The rear wall of a walking robot's leg holds the ankle servo, whose shaft points backward and rolls the foot.

Heights are down from the leg's top face, on the centre line, in mm.
- Servo: shaft at 33. Case 12.2 wide and 22.8 high, its lower end 6.1 below the shaft. It passes through the wall from the front until its ears lie on the wall's front face. Ear holes at 13.8 and 41.6, for 2 mm tapping screws; the lower ear ends at 43.9.
- Stall torque 0.18 N m.
- Side walls, 3 thick and 18.7 apart outside, butt against this wall down to 38.5. Where they have fingers, these go right through it.
- Roof, 3 thick, with a notch 6.1 wide.
- The foot's sole rolls about the shaft, 17 from it, and must never touch.
- 800 a year, without tooling.

One sheet has to frame the servo and take both ears, so I cut it by laser from 3 mm MDF. The window is 12.7 x 23.3, 0.5 over the case, and leaves a 3 mm strip on each side.

Those strips decide the joints. A finger notch is 3 mm deep and would cut a strip through, so the only pair sits above the window, from 7 to 11.5. Lower down, the side walls are glued edge-on to the strips and back them.

The lower ear reaches past the side walls, so the wall runs on below them as a half round of 9.35 radius. It leaves 3.5 mm of wood under the lower screw and ends 12.85 from the shaft, inside the sole's 17. At stall each ear screw takes 0.18 N m / 27.8 mm = 6.5 N; the pilots are 1.4. A 4.5 x 5.5 opening lies near the top.

The part in FreeCAD (millimetres):

```python
"""Leg rear. It frames the ankle servo and takes both of its ears."""

import FreeCAD as App
import Part
from FreeCAD import Vector

SHEET = 3
GLUE_PLAY = 0.1  # a glued finger in its notch
SERVO_L, SERVO_W = 22.8, 12.2
SERVO_NOSE = 6.1  # from the output to the nearer end of the case
SERVO_MID = SERVO_NOSE - SERVO_L / 2
SERVO_PLAY = 0.5  # in its window
EAR_PITCH = 27.8
EAR_X = (SERVO_MID - EAR_PITCH / 2, SERVO_MID + EAR_PITCH / 2)
EAR_PILOT = 1.4
LEG_W = SERVO_W + SERVO_PLAY + 2 * SHEET
LEG_PIVOT = 33
LEG_FINGERS = ((7, 11.5), (16, 22), (27.5, 33.5))  # from, to
LEG_TAB = 6
LEG_TAIL = 3.5  # from the ankle axis down to the centre of the rear wall's round end
LEG_SLIT_W, LEG_SLIT_H, LEG_SLIT_DROP = 4.5, 5.5, 7.5


def leg_end(height, fingers):
    """Outline of a leg's front or rear, hanging from y = 0: one tab on top, notches for the sides' fingers."""
    x = LEG_W / 2
    half = [(LEG_TAB / 2, 0), (LEG_TAB / 2, -SHEET), (x, -SHEET)]
    for start, end in fingers:
        top, bottom = -start + GLUE_PLAY / 2, -end - GLUE_PLAY / 2
        half += [(x, top), (x - SHEET, top), (x - SHEET, bottom), (x, bottom)]
    half.append((x, -height))
    # open at the bottom, from the right corner over the tab to the left corner
    return [Vector(px, py, 0) for px, py in reversed(half)] + [Vector(-px, py, 0) for px, py in half]


def window(width, height, y):
    """Cutter for a rectangular opening centred on (0, y)."""
    return Part.makeBox(width, height, SHEET + 2, Vector(-width / 2, y - height / 2, -1))


points = leg_end(LEG_PIVOT + LEG_TAIL, LEG_FINGERS[:1])
round_end = Part.Arc(points[-1], Vector(0, -LEG_PIVOT - LEG_TAIL - LEG_W / 2, 0), points[0])
outline = Part.Wire(Part.makePolygon(points).Edges + [round_end.toShape()])
rear = Part.Face(outline).extrude(Vector(0, 0, SHEET))

cutters = [
    window(LEG_SLIT_W, LEG_SLIT_H, -LEG_SLIT_DROP),
    window(SERVO_W + SERVO_PLAY, SERVO_L + SERVO_PLAY, -LEG_PIVOT - SERVO_MID),  # micro servo window
]
for x in EAR_X:
    cutters.append(Part.makeCylinder(EAR_PILOT / 2, SHEET + 2, Vector(0, -LEG_PIVOT - x, -1)))

result = rear.cut(cutters)
Part.show(result)
```
